A vertical ram lifts one corner of a pallet carrier's load rail. This part guides it. Datum: the gear case's top, on the ram's axis.

- Below: a centring rim, 75.94 mm across and 5 high; M6 threads at (±37, ±37). Case screws with 13 mm heads at (53, ±42) must stay reachable from above.
- Ram: 60 mm, with a 68 mm collar at z 22 to 34 when lowered. It rises 62 mm until the collar meets a bronze bush, 70 mm outside and 70 long.
- The rail's seat is at z 184 when lowered, and must meet metal after 1.5 mm.
- A rod wiper, 68.6 x 5 mm, keeps dust out.
- Two M8 proximity switches look in from +x at z 21.5 and 90, each adjustable by 2 mm up or down; tips 35 mm from the axis.
- M8 x 1 ports on both y sides at z 17, for greasing and breathing.
- Side moment 480 N m.
- Yearly need: 800.

Nearly every surface is round and shares one axis, so the column is turned and bored from 6061 tube; flange and switch face are then milled.

It is 88 mm outside and 71 inside. The 480 N m give about 12 MPa in the plain tube, so stiffness and thread depth matter more than strength. The 71 mm bore lets the 70 mm bush enter from below. It is pressed up against a shoulder, and the collar pushes it the same way at the upper stop. The column ends at z 182.5, which makes its rim the lower stop. The wiper's groove lies 2 mm below that rim.

The 12 mm flange is 96 mm square with its corners turned to 120 mm. This clears the case's screw heads by about 1 mm.

A flat about 23 mm wide, 42.5 mm from the axis, seats the switches. Slots 8.5 mm wide let each move 2 mm either way, and M4 threads between them take their mounts.

The model, in build123d:

```python
"""Lift column. The limit switches look in from +X, through slots in a flat. Of the two ports, one faces the grease nipple of the ball nut under the lowered ram, and the other takes the breather."""

from build123d import *

CLEARANCE = 25  # above the floor
DECK_Z = 310
DECK_T = 5
FLOOR_T = 8
FLOOR_Z = CLEARANCE + FLOOR_T
STROKE = 55
LIMITS, HARD_STOPS = (-0.5, STROKE + 1), (-1.5, STROKE + 7)  # lifts at which the switches trip, and at which metal meets
CASE_H = 69
CAP_D, CAP_H = 76, 5
COLUMN_D, COLUMN_FLANGE, COLUMN_FLANGE_D, COLUMN_FLATS, COLUMN_PITCH = 88, 12, 120, 96, 74
RAM_D = 60
RAM_Z = 91
COLLAR_H = 12
GUIDE_D = 70
GUIDE_L = 70
WIPER_D, WIPER_H, WIPER_LIP_D, WIPER_LIP = 68.6, 5, 66, 2  # groove for a 60 mm rod wiper
NUT_FLANGE = 10
GREASE_D = 8
PORT_Z = RAM_Z - NUT_FLANGE / 2
BEAM_T = 5
BEAM_Z = DECK_Z - DECK_T
SADDLE_T = 15
SPOT_FACE = 1
SADDLE_Z = BEAM_Z - BEAM_T
RAM_L = SADDLE_Z - SADDLE_T + SPOT_FACE - FLOOR_Z - RAM_Z
COLUMN_H = RAM_Z + RAM_L + HARD_STOPS[0] - CASE_H
GUIDE_Z = RAM_Z + COLLAR_H + HARD_STOPS[1]
SWITCH_ZS = (RAM_Z + LIMITS[0], RAM_Z + COLLAR_H + LIMITS[1])  # a switch trips as the collar's leading edge reaches its axis
SWITCH_SEAT, SWITCH_SEAT_W, SWITCH_SLOT, SWITCH_SHIFT = 42.5, 24, 8.5, 2  # a switch is set by sliding its plate so far either way
SWITCH_SCREWS = [(0, 14), (0, 22)]
CLEAR = {3: 3.4, 4: 4.5, 5: 5.5, 6: 6.6, 8: 9, 10: 11}
BASE = (Align.CENTER, Align.CENTER, Align.MIN)
CENTRE = [(0, 0)]


def corners(length, width, at=(0, 0)):
    return [(at[0] + a * length / 2, at[1] + b * width / 2) for a in (-1, 1) for b in (-1, 1)]


def on(place, spots):
    """Spots of a placed unit, in the plane that it is placed on."""
    return [tuple((place * Pos(x, y)).position)[:2] for x, y in spots]


TURNS = [Rot(0, 0, 0), Rot(0, 0, 180)]
SWITCH_FACE = Plane.YZ.offset(SWITCH_SEAT)
SWITCH_SPOTS = [Pos(0, z - CASE_H) * turn for z, turn in zip(SWITCH_ZS, TURNS)]  # on that face of a column, with the plates toward each other
SWITCH_BOLTS = [spot for switch in SWITCH_SPOTS for spot in on(switch, SWITCH_SCREWS)]


def boss(d, z0, z1, at=CENTRE, plane=Plane.XY, mode=Mode.ADD):
    with Locations(plane.offset(min(z0, z1))), Locations(*at):
        Cylinder(d / 2, abs(z1 - z0), align=BASE, mode=mode)


def bore(d, z0, z1, at=CENTRE, plane=Plane.XY):
    boss(d, z0, z1, at, plane, Mode.SUBTRACT)


def block(length, width, z0, z1, at=CENTRE, plane=Plane.XY, r=0, mode=Mode.ADD):
    with BuildSketch(plane.offset(z0)) as outline:
        with Locations(*at):
            RectangleRounded(length, width, r) if r else Rectangle(length, width)
    extrude(outline.sketch, amount=z1 - z0, mode=mode)


def window(length, width, z0, z1, at=CENTRE, plane=Plane.XY, r=0):
    block(length, width, z0, z1, at, plane, r, Mode.SUBTRACT)


def outline_of(points, plane=Plane.XY, r=0):
    with BuildSketch(plane) as sketch:
        Polygon(*points, align=None)
        if r:
            fillet(sketch.vertices(), r)
    return sketch.sketch


def turned(profile):
    """A full turn about Z of the profile, given as (diameter, z)."""
    revolve(outline_of([(d / 2, z) for d, z in profile], Plane.XZ), Axis.Z)


seat, groove = GUIDE_Z - CASE_H, COLUMN_H - WIPER_LIP
with BuildPart() as part:
    turned([(CAP_D + 1, 0), (COLUMN_FLANGE_D, 0), (COLUMN_FLANGE_D, COLUMN_FLANGE), (COLUMN_D, COLUMN_FLANGE), (COLUMN_D, COLUMN_H - 1), (COLUMN_D - 2, COLUMN_H),
            (WIPER_LIP_D + 1, COLUMN_H), (WIPER_LIP_D, COLUMN_H - 0.5), (WIPER_LIP_D, groove), (WIPER_D, groove), (WIPER_D, groove - WIPER_H),
            (RAM_D + 2, groove - WIPER_H), (RAM_D + 2, seat + GUIDE_L), (GUIDE_D, seat + GUIDE_L),
            (GUIDE_D, seat + 2), (GUIDE_D + 1, seat), (GUIDE_D + 1, CAP_H), (CAP_D, CAP_H), (CAP_D, 0.5)])
    block(COLUMN_FLATS, COLUMN_FLATS, 0, COLUMN_H, mode=Mode.INTERSECT)
    bore(CLEAR[6], 0, COLUMN_FLANGE, corners(COLUMN_PITCH, COLUMN_PITCH))
    window(SWITCH_SEAT_W, 2 * COLUMN_H, 0, COLUMN_FLATS, plane=SWITCH_FACE)
    with BuildSketch(SWITCH_FACE):
        with Locations(*SWITCH_SPOTS):
            SlotCenterToCenter(2 * SWITCH_SHIFT, SWITCH_SLOT, rotation=90)
    extrude(amount=-SWITCH_SEAT / 2, mode=Mode.SUBTRACT)
    bore(4, 0, -SWITCH_SEAT / 2, SWITCH_BOLTS, SWITCH_FACE)
    bore(GREASE_D, -COLUMN_D, COLUMN_D, [(0, PORT_Z - CASE_H)], Plane.XZ)

result = part.part
```
